Outer body for an indoor serving robot, lowered over a finished frame. Datum: floor under the centre; x forward, mm.

- Base plate: radius 206, top at 112; eight M5 clearance holes on radius 196, at 0, ±41, ±118, ±136 and 180° from straight ahead. Four screw heads, 9.5 across, at (-161.5, ±106.4) and (-183.3, ±75.2).
- Drive wheels: 150 x 36, centred at x 30, 195 to each side, 75 up; removable with the body on.
- Deck: radius 155, top at 656; cut off straight at x 92 and x -122, with a notch 144 wide from the rear edge to x -96 for the stop button.
- Neck: a turning ring of 200 at x -18; the head starts at 738.
- Shoulders: 32 mm hubs, put on from outside once the body is in place, on axes 608 up, toed 10° forward from the neck's axis. Turning covers, 138 across, start 200 out along them and need a flat face 3 to 5 behind.
- Rear access at least 90 wide, from 190 to 480 up.
- At the back: three 22 mm buttons and an 8 mm charging socket.
- It carries only itself, its fittings and visitors' hands. Friendly, rounded, white; 50 a year.

A hollow body over half a metre tall, at 50 a year, suits rotational moulding: the mould is simple and the part comes out as one closed skin. I use PA6 with an even 4 mm wall. All openings are routed or drilled afterwards.

The process wants soft shapes, so the barrel tapers by 3.5° and ends in an 84 mm shoulder radius. Arches bulge over the wheels. Flat bosses, 196 mm out, leave the turning covers 4 mm.

Moulded parts vary, so the neck opening is 206 mm, 3 mm clear of the ring all round. The hubs pass 44 mm holes.

At the hem an inward flange carries eight threaded inserts above the plate's holes. Four 11 mm holes drop over the screw heads and locate the body. Round each wheel the flange is cut to a 100 mm radius, so the wheel slides off.

The rear opening is about 100 to 110 mm wide and 326 high.

The part in CadQuery (millimetres):

```python
"""Body shell."""

import math
import cadquery as cq

SIDES = (-1, 1)
WALL = 4
HEM_Z, HEM_R, HEM_ROUND = 112, 214, 8
TAPER, TOP_Z, SHOULDER_ROUND = 3.5, 686, 84
ARCH_Y, ARCH_BLEND = 158, 12
ARCH_LINE = ((109, HEM_Z), (80, 270), (19, 412))  # radius and height: hem, middle, tip
NECK_X, COLLAR_R, COLLAR_Z, COLLAR_ROUND, COLLAR_BLEND = -18, 110, 695, 6, 4
SHOULDER_Z, TOE = 608, 10  # each shoulder axis leaves the neck axis a little forward
BOSS_FACE, BOSS_R, BOSS_FLARE, BOSS_LENGTH, BOSS_ROUND, BOSS_BLEND = 196, 74, 3.5, 100, 7, 14
FLANGE_R, ARCH_FLANGE_R = 186, 100  # inner edge of the hem's flange, wide enough for a wheel to slide off
SHELL_SCREW_R, SHELL_SCREW_ANGLES, SHELL_INSERT_D, SHELL_PILOT_D = 196, (0, 41, -41, 118, -118, 136, -136, 180), 6.4, 11
NECK_HOLE_D, SHOULDER_HOLE_D = 206, 44  # room for the moulding to stand 3 off the frame
STOP_ANGLE, STOP_TILT, STOP_HOLE_D = 154, 31, 22.5  # stop button: 22 mm mounting hole, IEC 60947-5-1
SKIN_ANGLE, SKIN_CONTROLS = 145, {"release": (560, STOP_HOLE_D), "switch": (500, STOP_HOLE_D), "jack": (200, 8.3)}
DOOR_ANGLE, DOOR_Z0, DOOR_Z1, DOOR_ROUND, DOOR_GAP = 15, 172, 498, 10, 1.2
HINGE_HEIGHTS = (250, 422)
KNUCKLE_D = 4.4
HINGE_HOLE_OUT, HINGE_HOLE_PITCH, HINGE_INSERT_D = 9.5, 22, 4  # M3 heat-set inserts
AXLE_X = 30
CASTER_R = 176
CASTER_ANGLE = 153
FRONT_CASTER_AT, FRONT_CASTER_TURN = (180, 56), 17  # as far forward as the hem allows
CASTER_HOLES = 38
CASTER_TURN = 145


def tan(degrees):
    return math.tan(math.radians(degrees))


def polar(r, degrees):
    return r * math.cos(math.radians(degrees)), r * math.sin(math.radians(degrees))


def pos(x, y, z=0):
    return cq.Location((x, y, z))


def turn_y(degrees):
    return cq.Location((0, 0, 0), (0, 1, 0), degrees)


def turn_z(degrees):
    return cq.Location((0, 0, 0), (0, 0, 1), degrees)


def corners(across, along=None):
    """The four corners of a hole pattern about the origin."""
    return [(i * across / 2, j * (along or across) / 2) for i in (-1, 1) for j in (-1, 1)]


def barrel_r(z):
    return HEM_R - (z - HEM_Z) * tan(TAPER)


def on_cone(r, z, angle, lean):
    """On a wall that leans inward by lean: z points out of it, y up along it."""
    out, up = polar(1, lean)
    return cq.Location(cq.Plane((*polar(r, angle), z), (*polar(1, angle + 90), 0), (*polar(out, angle), up)))


def on_barrel(angle, z):
    return on_cone(barrel_r(z), z, angle, TAPER)


def shoulder(side):
    """On the neck axis: z points out along the shoulder's axis, x down."""
    return cq.Location(cq.Plane((NECK_X, 0, SHOULDER_Z), (0, 0, -1), (*polar(1, side * (90 - TOE)), 0)))


def caster(side, front):
    """On the floor under a caster's swivel: x points outward, square to its plate."""
    (x, y), turn = (FRONT_CASTER_AT, FRONT_CASTER_TURN) if front else (polar(CASTER_R, CASTER_ANGLE), CASTER_TURN)
    return pos(x, side * y) * turn_z(side * turn)


def hinge(z):
    """On the knuckle's axis at the door's right edge: y runs up along it, and the door lies toward -x."""
    return on_barrel(180 + DOOR_ANGLE, z) * pos(0, 0, KNUCKLE_D / 2)


def leaf(way):
    """From the knuckle to the wall under one leaf; way is 1 on the shell and -1 on the door."""
    return turn_y(way * math.degrees(HINGE_HOLE_OUT / HEM_R)) * pos(way * HINGE_HOLE_OUT, 0, 0.25 - KNUCKLE_D / 2)


def hinge_holes(way):
    return [hinge(z) * leaf(way) * pos(0, k * HINGE_HOLE_PITCH / 2) for z in HINGE_HEIGHTS for k in (-1, 1)]


def stop_seat():
    """On the rounded shoulder behind the neck: z points out of the shell."""
    middle_z = TOP_Z - SHOULDER_ROUND
    middle_r = barrel_r(middle_z) - SHOULDER_ROUND * math.hypot(1, tan(TAPER))
    return turn_z(STOP_ANGLE) * pos(middle_r, 0, middle_z) * turn_y(STOP_TILT) * pos(0, 0, SHOULDER_ROUND)


def flat(place):
    return place.toTuple()[0][:2]


CASTERS = [caster(side, front) for front in (False, True) for side in SIDES]
SKIN = {name: on_barrel(SKIN_ANGLE, z) for name, (z, _) in SKIN_CONTROLS.items()}
SHELL_SCREWS = [polar(SHELL_SCREW_R, angle) for angle in SHELL_SCREW_ANGLES]
CASTER_SCREWS = [flat(place * pos(*at)) for place in CASTERS for at in corners(CASTER_HOLES)]
SPACER_SCREWS = CASTER_SCREWS[:8]
SHELL_PILOTS = [at for at in SPACER_SCREWS if math.hypot(*at) > FLANGE_R]  # these screws' heads locate the shell


def rounded_profile(points, r):
    """A closed profile with its top outer corner rounded."""
    return cq.Sketch().polygon([*points, points[0]]).vertices(">XY").fillet(r)


def blend(form, part, r):
    """Join a part to the form and round the edges along which they meet."""
    old = cq.Compound.makeCompound(form.edges().vals() + part.edges().vals())

    def is_new(edge):
        return old.distance(cq.Vertex.makeVertex(*edge.positionAt(0.5).toTuple())) > 0.01

    return form.union(part).edges().filter(is_new).fillet(r).clean()


def shoulder_boss(side, inset):
    """Its face is toed like the turning cover; its flank runs along y, the way that the mould opens."""
    root, face = [pos(0, -side * depth) * shoulder(side) * pos(0, 0, BOSS_FACE) for depth in (BOSS_LENGTH, inset)]
    return (
        cq.Workplane(cq.Plane(root))
        .circle(BOSS_R + BOSS_FLARE - inset)
        .copyWorkplane(cq.Workplane(cq.Plane(face)))
        .circle(BOSS_R - inset)
        .loft(ruled=True)
        .faces(cq.selectors.NearestToPointSelector(face.toTuple()[0]))
        .edges()
        .fillet(BOSS_ROUND - inset)
    )


def body_form(inset=0):
    """The body's outer shape; with an inset, the room inside its wall."""
    # Barrel with rounded shoulders
    low, high = HEM_Z + inset, TOP_Z - inset
    barrel = rounded_profile(
        [(0, low), (barrel_r(low) - inset, low), (barrel_r(high) - inset, high), (0, high)],
        SHOULDER_ROUND - inset,
    )
    form = cq.Workplane("XZ").placeSketch(barrel).revolve(360, (0, 0, 0), (0, 1, 0))
    # An arch over each drive wheel
    for side in SIDES:
        hem_end, middle, tip = [(r - 1.05 * inset, max(z, low)) for r, z in ARCH_LINE]
        arch = (
            cq.Workplane(cq.Plane((AXLE_X, side * ARCH_Y, 0), (0, -side, 0), (-side, 0, 0)))
            .moveTo(*hem_end)
            .threePointArc(middle, tip)
            .lineTo(0, tip[1])
            .lineTo(0, low)
            .close()
            .revolve(360, (0, 0, 0), (0, 1, 0))
        )
        form = blend(form, arch, ARCH_BLEND + inset)
    form = form.edges("<Z").fillet(HEM_ROUND - inset)
    # A boss under each turning cover
    for side in SIDES:
        form = blend(form, shoulder_boss(side, inset), BOSS_BLEND + inset)
    # Collar round the neck
    r, top = COLLAR_R - inset, COLLAR_Z - inset
    profile = rounded_profile([(0, top - 25), (r, top - 25), (r, top), (0, top)], COLLAR_ROUND - inset)
    collar = cq.Workplane("XZ", origin=(NECK_X, 0, 0)).placeSketch(profile).revolve(360, (0, 0, 0), (0, 1, 0))
    return blend(form, collar, COLLAR_BLEND + inset)


def door_opening():
    """The opening as seen from behind: across, and up."""
    half = [polar(barrel_r(z), DOOR_ANGLE)[1] + DOOR_GAP / 2 for z in (DOOR_Z0, DOOR_Z1)]
    points = [(-half[0], DOOR_Z0), (half[0], DOOR_Z0), (half[1], DOOR_Z1), (-half[1], DOOR_Z1)]
    return cq.Sketch().polygon([*points, points[0]]).vertices().fillet(DOOR_ROUND)


def hole(place, d, depth=2 * WALL):
    """The room of a hole, reaching depth to either side of its place."""
    return cq.Workplane(cq.Plane(place)).circle(d / 2).extrude(depth, both=True)


hem = (
    cq.Workplane("XY", origin=(0, 0, HEM_Z - 1))
    .circle(FLANGE_R)
    .extrude(WALL + 2)
    .pushPoints([(AXLE_X, side * ARCH_Y) for side in SIDES])
    .circle(ARCH_FLANGE_R)
    .extrude(WALL + 2)
)
door = cq.Workplane("YZ", origin=(-HEM_R, 0, 0)).placeSketch(door_opening()).extrude(60)

outside, room = body_form(), body_form(WALL)
shell = outside.cut(room).cut(hem).cut(door)
shell = shell.cut(hole(pos(NECK_X, 0, COLLAR_Z), NECK_HOLE_D, 3 * WALL))
for side in SIDES:
    shell = shell.cut(hole(shoulder(side) * pos(0, 0, BOSS_FACE), SHOULDER_HOLE_D))
shell = shell.cut(hole(stop_seat(), STOP_HOLE_D))
for name, (_, d) in SKIN_CONTROLS.items():
    shell = shell.cut(hole(SKIN[name], d))
for place in hinge_holes(1):
    shell = shell.cut(hole(place, HINGE_INSERT_D))
for places, d in ((SHELL_SCREWS, SHELL_INSERT_D), (SHELL_PILOTS, SHELL_PILOT_D)):
    shell = shell.cut(
        cq.Workplane("XY", origin=(0, 0, HEM_Z)).pushPoints(places).circle(d / 2).extrude(WALL + 1, both=True)
    )

result = shell
```
